Beside each drive wheel of a delivery robot a rocker must be free to rise and tip but not to lean sideways, and this part ties it to the frame. It turns on two parallel 20 mm journals, 55 mm apart: one on the frame's shaft, the other on a pin in the rocker. Both are 29.3 mm long between their end faces. We stock flanged plain bushes for them, 20 x 23 mm and 11.5 long, of which the 30 mm flange takes 1.5. The link swings by less than 10 degrees at either end. It must hold 90 N m of twist about the line joining the journals, and 330 N of side thrust. Keep it within 40 mm across that line, because a castor plate is close. Dusty indoor use, 1,200 a year.

The twist decides the shape. Each eye takes two bushes, one from each face, so that they resist it as a pair. The eyes are 26 mm wide: 29.3 less two flanges of 1.5 mm and 0.3 mm of play. The bushes' middles then stand 16 mm apart, and 90 N m loads each with 5.6 kN, or 28 MPa on its 20 × 10 mm.

The body is a plain slot shape, 34 mm across and 89 long. It leaves 5.5 mm of wall round the 23 mm bores and backs the whole 30 mm flange, which takes the side thrust. Midway, the solid 34 × 26 mm section sees about 18 MPa in torsion, so aluminium 6061-T6 is enough.

The two bores must be parallel, or the bushes bind. So the outline is milled and both eyes are reamed in one clamping; then the part is turned over and faced to width. A 0.5 mm chamfer leads the bushes in.

The model, in build123d:

```python
"""Guide link. Keeps the rocker upright and takes the wheel's thrust; each eye has two bushes."""

from build123d import *

LINK_L = 55
LINK_W = 26
LINK_BOSS = 34
BUSH_D = 23
DOWN = (Align.CENTER, Align.CENTER, Align.MAX)


def holes(plane, points, d, depth):
    """Plain holes into the piece that is being built, from plane inward."""
    with Locations(plane), Locations(*points):
        Cylinder(d / 2, depth, align=DOWN, mode=Mode.SUBTRACT)


LINK_EYES = [(0, 0), (LINK_L, 0)]


def link_outline():
    with BuildSketch() as sketch, Locations((LINK_L / 2, 0)):
        SlotCenterToCenter(LINK_L, LINK_BOSS)
    return sketch.sketch


with BuildPart() as part:
    extrude(link_outline(), LINK_W / 2, both=True)
    holes(Plane.XY.offset(LINK_W / 2), LINK_EYES, BUSH_D, LINK_W)
    chamfer(part.edges().filter_by(GeomType.CIRCLE).filter_by(lambda e: abs(e.radius - BUSH_D / 2) < 0.01), 0.5)

result = part.part
```
